A 4 mm rod carries a 27 g compass puck about 105 mm above a hinge on a quadcopter's deck; the ferrule is the rod's lower end and the moving half of that hinge. Heights are from the deck. The fixed half is a stub 8.8 mm across and 11 mm high, with a slot 3.1 mm wide that runs fore and aft, its floor at 5 mm, and a 2 mm cross pin at 7.5 mm. The rod ends at 14 mm. A collar with an M10 × 1 inside thread screws down over the hinge onto the stub's shoulder at 4.5 mm to lock it, and must rise 12 mm to free it while staying on. The mast stops upright and at 75° forward, and the compass must keep its heading within 1°. One is needed per craft, 100 a year.

Thread, neck and rod bore share one axis, so the ferrule is turned from 6061-T6 and then milled to a tongue.

The M10 × 1 thread runs from 13.5 to 21 mm. With the collar raised by 12 mm, about 4 mm of thread still holds it. Below, the neck is 8.8 mm across, like the stub, so the collar's thread passes both.

The tongue is 3 mm thick in the 3.1 mm slot, and over its length that play lets the heading wander by less than 1°. Its own shape gives the stops: the flat sole meets the slot's floor when the mast is upright, and a flank milled at 75° meets the same floor when it is folded. A 3 mm radius joins the two, so the heel can roll over. The rod is glued into a bore of 4.1 mm, 7 mm deep.

The part in FreeCAD (millimetres):

```python
"""Mast ferrule."""

import math

import FreeCAD as App
import Part
from FreeCAD import Vector

MAST_START = 14
MAST_STUB_D = 8.8
MAST_PIN_Z = 7.5
MAST_FORK_Z = 5
MAST_FOLD = 75
FERRULE_D, FERRULE_NECK, FERRULE_TOP, FERRULE_TONGUE, FERRULE_HEEL_R, FERRULE_HOLE = 10, 13.5, 21, 3, 3, 2.1  # M10 x 1 above its neck
FERRULE_PROFILE = [(MAST_STUB_D / 2, FERRULE_NECK), (FERRULE_D / 2, FERRULE_NECK + 0.6), (FERRULE_D / 2, FERRULE_TOP - 0.6),
                   (FERRULE_D / 2 - 0.6, FERRULE_TOP)]
ROD_BORE = 4.1


def bore(d, a, b):
    """A hole from its mouth a to b."""
    way = b - a
    return Part.makeCylinder(d / 2, way.Length, a, way)


def turned(profile):
    """Revolves an outline (r, z) that rises along z."""
    points = [(0, profile[0][1]), *profile, (0, profile[-1][1])]
    points.append(points[0])
    half = Part.Face(Part.makePolygon([Vector(r, 0, z) for r, z in points]))
    return half.revolve(Vector(0, 0, 0), Vector(0, 0, 1), 360)


def ferrule_tongue():
    """The sole stops the mast upright on the fork's floor, and the flank stops it folded."""
    fold = math.radians(MAST_FOLD)
    heel, rise = -(MAST_PIN_Z - MAST_FORK_Z) * math.tan(fold / 2), FERRULE_NECK - MAST_FORK_Z
    x = -FERRULE_TONGUE / 2

    # The heel's arc runs from the sole to the flank
    centre = Vector(x, heel + FERRULE_HEEL_R * math.tan(fold / 2), MAST_FORK_Z + FERRULE_HEEL_R)
    sole, middle, flank = [centre - Vector(0, math.sin(a), math.cos(a)) * FERRULE_HEEL_R for a in (0, fold / 2, fold)]

    outline = Part.makePolygon([
        flank,
        Vector(x, heel - rise / math.tan(fold), FERRULE_NECK),
        Vector(x, FERRULE_D, FERRULE_NECK),
        Vector(x, FERRULE_D, MAST_FORK_Z),
        sole,
    ])
    arc = Part.Arc(sole, middle, flank).toShape()
    tongue = Part.Face(Part.Wire(outline.Edges + [arc])).extrude(Vector(FERRULE_TONGUE, 0, 0))
    return tongue.common(Part.makeCylinder(MAST_STUB_D / 2, rise, Vector(0, 0, MAST_FORK_Z)))


def make_mast_ferrule():
    ferrule = turned(FERRULE_PROFILE).fuse(ferrule_tongue()).removeSplitter()
    ferrule = ferrule.cut(bore(FERRULE_HOLE, Vector(-FERRULE_D, 0, MAST_PIN_Z), Vector(FERRULE_D, 0, MAST_PIN_Z)))
    return ferrule.cut(bore(ROD_BORE, Vector(0, 0, FERRULE_TOP), Vector(0, 0, MAST_START)))


result = make_mast_ferrule()
Part.show(result)
```
